On the underside of each canard of a wind tunnel model, a cable channel stays open between the fuselage and the first flap. We need its lid, which must also steady the plastic fairing behind the spar.

Measure forward from the flap's hinge line, and sideways from the middle of a gap 166 mm long. The channel runs from 54 to 141 mm forward, in a recess 3 mm deep that reaches 152 mm forward. The spar has M3 threads 58 mm either side, at 47.5 and 146 mm. It ends at 41 mm, where the fairing begins. The fairing's recess, also 3 mm deep, takes up its whole width, from 83 mm on the fuselage's side to 63 mm on the flap's. It ends 10.3 mm behind the hinge line, and its screws, 4.2 mm, sit 38 mm either side at 15 mm forward. Air load on the fairing is about 170 N, centred some 100 mm behind the hinge line; two 12 mm dowels in the spar help to hold it. The surface must be smooth, and the lid has to come off for wiring. Two a year.

The recess gives 3 mm, so the lid is 3 mm sheet and lies flush with the canard's skin. Over the channel it is 165.5 mm long, which leaves 0.25 mm at each end. Four countersunk M3 screws hold it without standing proud.

A tongue 106 mm wide runs back across the joint under the fairing and takes its two screws, so one part both closes the channel and splices the fairing. In plain holes those two heads would stand about 3.5 mm proud, and the surface would not be smooth. So the tongue's two holes are countersunk as well, to 9 mm across, and take 4.2 mm tapping screws with countersunk heads; these are 2.6 mm high and sink into the 3 mm sheet. Beside the tongue the surface is not smooth as long as the fairing's recess takes up its whole width: it stays open there, 3 mm deep, over 30 mm on the fuselage's side and 10 mm on the flap's. We ask the fairing's designer to narrow it to 107 mm, centred on the tongue, before the fairings are made. The fairing then comes right up to the lid on both sides of the tongue, so the lid's rear edge stops 0.3 mm short of it. If the tongue carried all 170 N without the dowels, the lever from the load to the spar's end would be 141 mm and the moment 24 N m, or 151 MPa in the sheet. At the tongue's screws the lever is 115 mm and the moment 19.6 N m; with 9 mm of width taken off for each countersink, that makes 148 MPa. 6061-T6 yields at 240 MPa or more, so it takes both.

It is laser cut and then countersunk. The cover is symmetrical from end to end, so the same piece fits the right and the left canard.

CAD program (build123d, mm):

```python
"""Canard root cover."""

from build123d import *

Z = Vector(0, 0, 1)
CUT = Mode.SUBTRACT
CLEARANCE = {3: 3.4, 4: 4.5, 5: 5.5, 6: 6.6, 8: 9, 10: 11, 12: 13.5, 16: 17.5, 20: 22}
FAN_PITCH = 140
BAY = 3 * FAN_PITCH
CANARD_BAYS = [610 + BAY * k for k in range(2)]
LOWER_Z = -38
SPAR_Y = -41
COVER_Y = -152
COVER_T = 3
ROOT_COVER_AFT = 10
CANARD_COVER_X = 234
COVER_SCREW_Y = (-146, -47.5)


def at_z(z):
    return Plane.XY.offset(z)


def outline(corners):
    """A face through corners (u, v) or (u, v, radius)."""
    face = Face(Wire.make_polygon([c[:2] for c in corners]))
    for u, v, radius in (c for c in corners if len(c) == 3):
        face = face.fillet_2d(radius, [face.vertices().sort_by_distance((u, v, 0))[0]])
    return face


def rectangle(u0, u1, v0, v1, radius=0):
    return [(u, v, radius) if radius else (u, v) for u, v in ((u0, v0), (u1, v0), (u1, v1), (u0, v1))]


def slab(plane, corners, thickness, mode=Mode.ADD):
    face = corners if isinstance(corners, Face) else outline(corners)
    extrude(plane * face, amount=thickness, dir=plane.z_dir, mode=mode)


def block(x0, x1, y0, y1, z0, z1, radius=0, mode=Mode.ADD):
    slab(at_z(z0), rectangle(x0, x1, y0, y1, radius), z1 - z0, mode)


def bosses(points, along, diameter, length, mode=Mode.ADD):
    with Locations([Plane(p, z_dir=along) for p in points]):
        Cylinder(diameter / 2, length, align=(Align.CENTER, Align.CENTER, Align.MIN), mode=mode)


def holes(points, along, diameter, depth):
    bosses(points, along, diameter, depth, CUT)


def countersunk(points, along, size, depth):
    """Clearance holes with the seat of an ISO 10642 head."""
    holes(points, along, CLEARANCE[size], depth)
    with Locations([Plane(Vector(p) - along, z_dir=along) for p in points]):
        Cone(1.12 * size + 1, size / 2, 0.62 * size + 1, align=(Align.CENTER, Align.CENTER, Align.MIN), mode=CUT)


def root_cover_screws(start, end):
    """Screws of a root cover: into the spar, and into the root fairing."""
    return [(x, y) for x in (start + 25, end - 25) for y in COVER_SCREW_Y], [(x, -15) for x in (start + 45, end - 45)]


length = CANARD_BAYS[0] - BAY / 2 - CANARD_COVER_X

into_spar, into_fairing = root_cover_screws(-length / 2, length / 2)
with BuildPart() as cover:
    block(-length / 2 + 0.25, length / 2 - 0.25, COVER_Y, SPAR_Y - 0.3, LOWER_Z, LOWER_Z + COVER_T, 1)  # clear of the fairing beside the tongue
    block(-length / 2 + 30, length / 2 - 30, SPAR_Y - 10, ROOT_COVER_AFT, LOWER_Z, LOWER_Z + COVER_T, 5)
    countersunk([(x, y, LOWER_Z) for x, y in into_spar], Z, 3, COVER_T)
    countersunk([(x, y, LOWER_Z) for x, y in into_fairing], Z, 4, COVER_T)  # for 4.2 mm tapping screws with countersunk heads

result = cover.part
```
